All the oil for a vacuum pump's bearings and seals enters through this nozzle. A rubber head on a lever shuts it when the pump stops, so that oil isn't sucked into the customer's chamber.

Take the iron end cover's front face as datum. The cover has a 6 mm hole, 7 mm deep, leading to the oil gallery. The head is 5.7 mm across its flat face and closes sideways. Its centre is 7.5 to 7.7 mm in front of the cover, and when shut its face stands 3.7 mm from the hole's axis. An impeller turns 14.4 mm in front of the cover.

With the valve shut, suction can reach 1 bar. The lever can overcome only about 0.28 N of it at the head, an estimate still to be tested. Further on, a 0.8 mm jet meters the oil and must remain the tightest point. The nozzle stands in mineral oil. Make 3,000 a year.

Suction holds the rubber head on its seat, and the lever can beat only about 0.28 N, so the seat has to be small. I leave a ring 1.5 mm outside and 1 mm inside. One bar on it gives 0.1 × 1.77 mm² = 0.18 N. A 2 mm ring would give 0.31 N, and the valve could stay shut.

The metal round the ring is milled 0.7 mm lower, right across the 8 mm body, so the wide head touches nothing else.

The 1 mm orifice has an area of 0.79 mm² against 0.50 mm² for the jet, which therefore still does the metering. Behind it a 2 mm bore runs back through the shank and stops 2 mm short of the nozzle's front end.

The nozzle is turned from free-cutting brass, which takes a clean edge on so narrow a ring. Its knurled shank, 6.02 mm in diameter and 6 mm long, presses into the cover. Pressed in dry, it wouldn't seal: the knurl's grooves would lead oil round the shut valve to the gallery, and the shoulder merely rests on the cover. I therefore have the shank coated all round with anaerobic retaining compound before it is pressed in, with the 2 mm bore kept clear. The body ends at 10.5 mm, well behind the impeller.

CAD program (CadQuery, mm):

```python
"""Oil nozzle."""

import cadquery as cq

LEAD = 0.5  # lead-in chamfer
JET_D = 2
NOZZLE_D = 8
NOZZLE_L = 10.5
LAND_D, LAND_V, MOAT_W, MOAT_DEPTH = 1.5, 3.7, 4, 0.7  # a narrow land keeps the suction on the head small
SHANK_D, SHANK_L, ORIFICE_D, ORIFICE_AT = 6, 6, 1, 7.5

shank_r = (SHANK_D + 0.02) / 2  # the shank is knurled, and pressed in with retaining compound, which seals it
nozzle_r = NOZZLE_D / 2

OIL_NOZZLE = [
    (0, -SHANK_L),
    (shank_r - LEAD, -SHANK_L),
    (shank_r, -SHANK_L + LEAD),
    (shank_r, 0),
    (nozzle_r, 0),
    (nozzle_r, NOZZLE_L - LEAD),
    (nozzle_r - LEAD, NOZZLE_L),
    (0, NOZZLE_L),
]

nozzle = cq.Workplane("XZ").polyline(OIL_NOZZLE).close().revolve(360, (0, 0, 0), (0, 1, 0))

jet = (
    cq.Workplane("XY", origin=(0, 0, -SHANK_L))
    .circle(JET_D / 2)
    .extrude(SHANK_L + ORIFICE_AT + 1)
)
moat = (
    cq.Workplane("ZX", origin=(0, LAND_V - MOAT_DEPTH, ORIFICE_AT))
    .circle(LAND_D / 2 + MOAT_W)
    .circle(LAND_D / 2)
    .extrude(2)
)
land = cq.Workplane("ZX", origin=(0, LAND_V, ORIFICE_AT))
land_top = land.circle(LAND_D).extrude(1)
orifice = land.circle(ORIFICE_D / 2).extrude(-LAND_V)

result = nozzle.cut(jet).cut(moat).cut(land_top).cut(orifice)
```
